Wet half of a small centrifugal pump on a spraying drone; a left and a right pump use the same part. z runs along the pump's axis from the middle of the supply tee.
- Inlet: the tee's flat end is at z = 36.5, bore 31 mm. A nut pulls tee and casing together and needs a left-hand M40 × 2 thread, 9 mm long, on the casing.
- Impeller: 42 mm across, vanes from z = 53.5. It turns on a fixed 5 mm spindle that ends at z = 56 and has an 8 mm collar at z = 60.
- Rear closure: flange at z = 72, with a 48.8 mm spigot 5 mm long carrying an O-ring of 2 mm cord. Four 3.5 mm tapping screws at 33 mm radius, on the diagonals, reach 7.5 mm in.
- Outlet: a fitting with M12 × 1.5 thread, 9 mm long, seated 37 mm from the axis at z = 61.
- 1 bar; pesticide and fertiliser. 60,000 a year.

The part is turned over for the other side. A spiral chamber has its outlet beside the axis, so it would lie high on one pump and low on the other. A plain round chamber with a radial outlet keeps both level and costs some efficiency.

PP-GF30 stands the chemicals and is stiff enough to hold the seals. The mouth is 51.9 mm across, leaving 1.57 mm for the 2 mm O-ring, a squeeze of about a fifth. A lead-in of 19.5°, 1.5 mm long, keeps the ring from being cut during assembly. At 1 bar the closure is pushed off with about 210 N, or 53 N a screw, easily held in plain 2.95 mm pilot holes.

At the inlet a thin lip seats on the tee and leaves 1.6 mm beside it for another 2 mm O-ring, so the nut can't crush it. A single bar, 2.4 mm wide, crosses the inlet and carries the hub for the spindle; together they hide about a quarter of the 23 mm opening. A slide cores the outlet. Both threads are cut afterwards.

The part in CadQuery (millimetres):

```python
"""Pump casing. The lip of its inlet carries the O-ring and seats on the tee."""

from math import cos, radians, sin, tan
import cadquery as cq

X, Z = cq.Vector(1, 0, 0), cq.Vector(0, 0, 1)
DRAFT = 1
UNION_D, TEE_END, CASING_Z, CASING_D, PORT_Z, EAR_R = 40, 36.5, (50, 72), 58, 61, 33
UNION_GAP = 1.6
SEAL_LEAD = (0.5, 1.5)


def polar(r, angle, z=0):
    return cq.Vector(r * cos(radians(angle)), r * sin(radians(angle)), z)


def peg(start, way, d, length, draft):
    return cq.Solid.makeCone(d / 2, d / 2 - length * tan(radians(draft)), length, cq.Vector(start), way)


PUMP_EARS = [polar(EAR_R, a) for a in (45, 135, 225, 315)]
PORT_FACE = 37

(z0, z1), r, u = CASING_Z, CASING_D / 2, UNION_D / 2
foot = (r - 0.4, z0)
mouth = [(r - 3 + SEAL_LEAD[0], z1), (r - 3.03, z1 - SEAL_LEAD[1])]
points = [
    (u - 4.5, TEE_END),
    (u - 3.55, TEE_END),
    (u - 3.5, TEE_END + UNION_GAP),
    (u - 0.08, TEE_END + UNION_GAP),
    (u + 0.04, z0),
    foot,
    (r, z1),
    *mouth,
    (r - 3.4, z0 + 2.5),
    (11.5, z0 + 2.5),
    (11.5, z0),
    (u - 4.65, z0),
]
profile = cq.Sketch().polygon([*points, points[0]])
for corner, radius in [(foot, 2), (mouth[0], 0.3), (mouth[1], 0.5)]:
    profile = profile.vertices(cq.NearestToPointSelector((*corner, 0))).fillet(radius).reset()

body = cq.Workplane("XZ").placeSketch(profile).revolve(360, (0, 0, 0), (0, 1, 0))
body = body.union(cq.Workplane("XY", origin=(0, 0, z0)).rect(25, 2.4).extrude(2.5))

# holds the spindle's near end
spindle_seat = (
    cq.Workplane("XZ")
    .polyline([(0, z0), (4.6, z0), (4.4, z1 - 12.3), (2.56, z1 - 12.3), (2.5, z0 + 2.5), (0, z0 + 2.5)])
    .close()
    .revolve(360, (0, 0, 0), (0, 1, 0))
)
body = body.union(spindle_seat)

for ear in PUMP_EARS:
    body = body.union(cq.Workplane(obj=peg(ear + Z * z1, Z * -1, 9, 12, DRAFT)))

port = cq.Workplane(obj=peg((r - 6, 0, PORT_Z), X, 18, PORT_FACE - r + 6, DRAFT)).cut(
    cq.Workplane("XY", origin=(0, 0, z0)).circle(CASING_D / 2 - 2).extrude(30)
)
body = body.union(port)

for ear in PUMP_EARS:
    body = body.cut(cq.Workplane(obj=peg(ear + Z * z1, Z * -1, 2.95, 12, 0.55)))

body = body.cut(cq.Workplane("YZ", origin=(PORT_FACE, 0, PORT_Z)).circle(12 / 2).extrude(-17))

result = body
```
